On the side of a robot's tool, this part picks up a bar that holds the end of a label. The bar offers two parallel pins, Ø16 by 33 mm, 26 mm apart, each with a Ø13 groove with 45° flanks 24 mm from its foot. On the pins' line, 15 mm outside one of them, the Ø7.6 head of an M4 button screw stands 2.2 mm above the level of their feet. Bar and fittings weigh about 0.6 kg and the label may pull with 20 N, yet a fork must be able to strip the bar off along the pins. The tool has a flat seat with a Ø12 mm centring hole and M5 threads 20 mm to either side, square to the line of the pins. The pins' feet should come to rest 46 mm from that seat. Yearly need: 400.

Holding and stripping call for a catch that gives way at a known force. Two bought ball plungers, 18 to 31 N each, snap into the grooves. On the grooves' 45° flanks they hold at least about 36 N together, against 6 N of weight and 20 N of label, and no air or wiring is needed.

The body is turned from 6061 bar, Ø80 by 46 mm, tapering to Ø58 at the face. Its sockets are Ø16.5 and 34 deep, so the pins' tips don't touch bottom before their feet are home. Chamfered mouths lead them in. The bar's button head lies 28 mm from the axis, under the face's rim. A plain face would stop the feet 2.2 mm short, where the balls don't drop into the grooves and can't be trusted to hold the bar. So the face has two recesses Ø9.5 and 3 mm deep, 28 mm to either side of the axis on the sockets' line: the head keeps 0.8 mm of air above it, and the bar fits either way round. The M8 plunger holes enter from the rim 22 mm above the seat, level with the grooves.

A short Ø12 spigot centres the body. Two M5 screws sit in deep counterbores with 17 mm of metal under their heads. Anodising gives the sockets a harder surface for the steel pins.

The part in FreeCAD (millimetres):

```python
"""Tail gripper."""

import math
import FreeCAD as App
import Part
from FreeCAD import Vector

LEAD_IN = 0.5
SLIP = 0.04
COLUMN_FLAT = 40
GRIPPER_D = 80
GRIPPER_FACE = 58
GRIPPER_OUT = 86
GRIPPER_CONE = 12
GRIPPER_SOCKET, GRIPPER_PILOT, GRIPPER_SCREWS, GRIPPER_GRIP, PLUNGER = (16.5, 34), (12, 4), 40, 17, (8, 16, 4.5, 1.5)  # a plunger's thread, length, ball and stroke
GRIPPER_RELIEF = (9.5, 3)  # diameter and depth of the face's recesses for the screw head beside the pins
TAIL_PINS = (11, 37)
TAIL_SCREW = -4  # on the pins' line
TAIL_GROOVE = (13, 24)
CLEAR = {3: 3.4, 4: 4.5, 5: 5.5, 6: 6.6, 8: 9, 10: 11, 12: 13.5}


def circle(pcd, count, first=None):
    """Points on a bolt circle, half a step off the x axis unless told otherwise."""
    first = 180 / count if first is None else first
    return [(pcd / 2 * math.cos(a), pcd / 2 * math.sin(a)) for a in (math.radians(first + 360 * k / count) for k in range(count))]


def turned(*outline):
    """A solid of revolution from (diameter, z) corners."""
    points = [Vector(d / 2, 0, z) for d, z in outline]
    face = Part.Face(Part.makePolygon(points + points[:1]))
    return face.revolve(Vector(0, 0, 0), Vector(0, 0, 1), 360)


def rods(points, d, low, high):
    """Drilled holes, or bosses, along z."""
    return [Part.makeCylinder(d / 2, high - low, Vector(x, y, low)) for x, y in points]


GRIPPER_LONG = GRIPPER_OUT - COLUMN_FLAT
GRIPPER_SOCKETS = circle(TAIL_PINS[1] - TAIL_PINS[0], 2, 90)
PLUNGERS = [Vector(0, 1, 0), Vector(0, -1, 0)]
SOCKET_SIDE = (TAIL_PINS[1] - TAIL_PINS[0] + GRIPPER_SOCKET[0]) / 2


def gripper_outline():
    """From the face back to the body, and from the pilot's end forward."""
    pilot, long = GRIPPER_PILOT[0] - SLIP, GRIPPER_PILOT[1]
    return [(GRIPPER_FACE, GRIPPER_LONG), (GRIPPER_D, GRIPPER_LONG - GRIPPER_CONE)], [(pilot - 1, -long), (pilot, LEAD_IN - long), (pilot, 0), (GRIPPER_D - 1, 0), (GRIPPER_D, LEAD_IN)]


def make_tail_gripper():
    """With the wrist turned level, its two sockets go over a tail bar's pins, and a ball plunger catches the groove of each. A fork on the labeller strips the bar off by its knob."""
    (front, back), (d, deep) = gripper_outline(), GRIPPER_SOCKET
    socket = turned((0, GRIPPER_LONG - deep), (d, GRIPPER_LONG - deep), (d, GRIPPER_LONG - 1), (d + 2, GRIPPER_LONG), (0, GRIPPER_LONG))
    gripper = turned((0, GRIPPER_LONG), *front, *back[::-1], (0, back[0][1]))
    gripper = gripper.cut([socket.translated(Vector(x, y, 0)) for x, y in GRIPPER_SOCKETS])
    screws = circle(GRIPPER_SCREWS, 2, 0)
    gripper = gripper.cut(rods(screws, CLEAR[5], 0, GRIPPER_GRIP) + rods(screws, 9.5, GRIPPER_GRIP, GRIPPER_LONG))
    low, high = SOCKET_SIDE - 3, GRIPPER_D / 2 + 1
    height = Vector(0, 0, GRIPPER_LONG - TAIL_GROOVE[1])
    gripper = gripper.cut([Part.makeCylinder(PLUNGER[0] / 2, high - low, height + out * low, out) for out in PLUNGERS])
    # One recess takes the screw's head, the other lets the bar fit either way round
    return gripper.cut(rods(circle(sum(TAIL_PINS) - 2 * TAIL_SCREW, 2, 90), GRIPPER_RELIEF[0], GRIPPER_LONG - GRIPPER_RELIEF[1], GRIPPER_LONG + 1))


result = make_tail_gripper()
Part.show(result)
```
